- Holds one end of a swinging hook shaft out beyond a gripper's housing. 240 a year; dusty plant.
- Datum: centre of the housing's flat top, x outward, z up; y counted from the bracket's own middle, mm.
- Shaft: Ø25, along y, at x 340, z 50, in a flanged bush of Ø28 outside and 20 long, its flange on the bracket's inner face.
- Top plate, 15 thick: M8 threads at x 87.5 and 127.5, y ±10; reamed Ø8 holes at x 107.5, y ±10. One thread in some places is M6.
- The housing supports it from below out to x 205.
- Load at the shaft: 550 N down and 700 N outward together.
- Two brackets share a shaft and must line up when refitted.

The shaft sits 135 mm beyond the housing's edge, so this is a short cantilever. I mill it from 6061: profile and bore with the piece on its side, screw and pin holes with it on its foot.

The foot is 29 mm high and 36 wide. At the housing's edge the load makes 550 × 0.135 + 700 × 0.0355 = 99 N·m. A 10 mm slot runs through the arm there; the remaining 26 mm of width sees 27 N/mm², which is low for this alloy. Further out the arm rises to 78 mm and leaves 14 mm of metal round the bush.

Four counterbored screws hold it. Where the thread is M6, the screw's 10 mm head needs a hardened washer, 13 mm wide and 2.5 thick, over the 9 mm hole. A round pin and a diamond pin locate it, so it returns to the same line without jamming on the pins' spacing. The diamond pin's shank is 6 mm, and its shoulder keeps it in place.

The model, in build123d:

```python
"""Shaft bracket, drawn lying on its side: x is the brief's x, y is its z (up), and z runs across the width, 18 minus the brief's y."""

import math
from functools import cache
from typing import NamedTuple
from build123d import *

UP = (0, 0, 1)
DOWN = (0, 0, -1)
BACK = (0, 1, 0)
FRONT = (0, -1, 0)
BOTH = (1, -1)
LEAD_IN = 0.5
DOWEL_GRIP = 0.02
POINT = 0.3  # a drill's cone, in diameters
CLEARANCE = {4: 4.5, 5: 5.5, 6: 6.6, 8: 9}
COUNTERBORE = {6: (11, 6.5), 8: (14, 8.5)}
LIFTER_X = 107.5
LIFTER_GRID = 20
LIFTER_DOWEL_D = 8
DIAMOND_SHANK = (6, 12)
HOOK_X = 340
HOOK_Z = 50
BEAM_W, BEAM_R, BEAM_SLOT = 36, 10, (175, 64, 10)
BEAM_EDGE = [(77, 0), (369, 0), (369, 78), (310, 78), (207, 29), (77, 29)]
HOOK_BUSH_D = 28


class Bore(NamedTuple):
    """A hole: "drill", "flat" (flat-bottomed), "ream" or "tap"; seat is its counterbore (diameter, depth)."""

    kind: str
    d: float
    at: tuple
    way: tuple
    depth: float
    through: bool = False
    pitch: float = 0
    seat: tuple = ()

    @property
    def pilot(self):
        return {"tap": round((self.d - self.pitch) * 10 + 0.01) / 10, "ream": round(self.d - 0.2, 1)}.get(self.kind, self.d)

    @property
    def pilot_depth(self):
        return self.depth + (0 if self.through else {"tap": round(1.6 * self.pitch + 0.05, 1), "ream": 1}.get(self.kind, 0))


def reamed(d, at, way, depth, through=True):
    return Bore("ream", d, at, way, depth, through)


def passage(screw, at, way, depth, sunk=False):
    return Bore("drill", CLEARANCE[screw], at, way, depth, True, seat=COUNTERBORE[screw] if sunk else ())


def turned(profile, plane=Plane.XY):
    """The solid of a (radius, height) outline about the plane's normal."""
    outline = Wire.make_polygon([(r, 0, z) for r, z in profile])
    return plane.location * Solid.revolve(Face(outline), 360, Axis.Z)


def cut_holes(holes):
    tools = []
    for h in holes:
        r = h.d / 2
        rim = [(h.seat[0] / 2, 0), (h.seat[0] / 2, h.seat[1]), (r, h.seat[1])] if h.seat else [(r + LEAD_IN, 0), (r, LEAD_IN)] if h.kind == "ream" else [(r, 0)]
        end = [(r, h.depth)]
        if h.through or h.kind == "flat":
            end.append((0, h.depth))
        else:
            end += [(h.pilot / 2, h.depth), (h.pilot / 2, h.pilot_depth)] if h.pilot < h.d else []
            end.append((0, h.pilot_depth + POINT * h.pilot))
        tools.append(turned([(0, 0), *rim, *end], Plane(h.at, z_dir=h.way)))
    add(tools, mode=Mode.SUBTRACT)


def corners_at(sketch, points):
    return [min(sketch.vertices(), key=lambda v: math.dist((v.X, v.Y), p)) for p in points]


BEAM_FOOT = BEAM_EDGE[-1][1]
BEAM_HOLES = [
    reamed(HOOK_BUSH_D, (HOOK_X, HOOK_Z, BEAM_W), DOWN, BEAM_W),
    reamed(HOOK_BUSH_D, (HOOK_X, HOOK_Z, 0), UP, BEAM_W / 2),
    *[passage(8, (LIFTER_X + i * LIFTER_GRID, BEAM_FOOT, (BEAM_W + j * LIFTER_GRID) / 2), FRONT, BEAM_FOOT, sunk=True) for i in BOTH for j in BOTH],
    *[reamed(d - DOWEL_GRIP, (LIFTER_X, BEAM_FOOT, (BEAM_W + j * LIFTER_GRID) / 2), FRONT, BEAM_FOOT) for d, j in zip((LIFTER_DOWEL_D, DIAMOND_SHANK[0]), BOTH)],
]


def beam_outline():
    with BuildSketch() as outline:
        Polygon(*BEAM_EDGE, align=None)
        fillet(corners_at(outline, BEAM_EDGE[1:3]), BEAM_R)
        fillet(corners_at(outline, BEAM_EDGE[3:5]), 2 * BEAM_R)
    return outline.sketch


def beam_slot():
    x, length, width = BEAM_SLOT
    with BuildSketch(Plane.XZ) as slot:
        with Locations((x, BEAM_W / 2)):
            SlotOverall(length, width)
    return slot.sketch


@cache
def make_shaft_bracket():
    with BuildPart() as beam:
        extrude(beam_outline(), BEAM_W, dir=UP)
        extrude(beam_slot(), 2 * BEAM_FOOT, dir=BACK, mode=Mode.SUBTRACT)
        cut_holes(BEAM_HOLES)
    return beam.part


result = make_shaft_bracket()
```
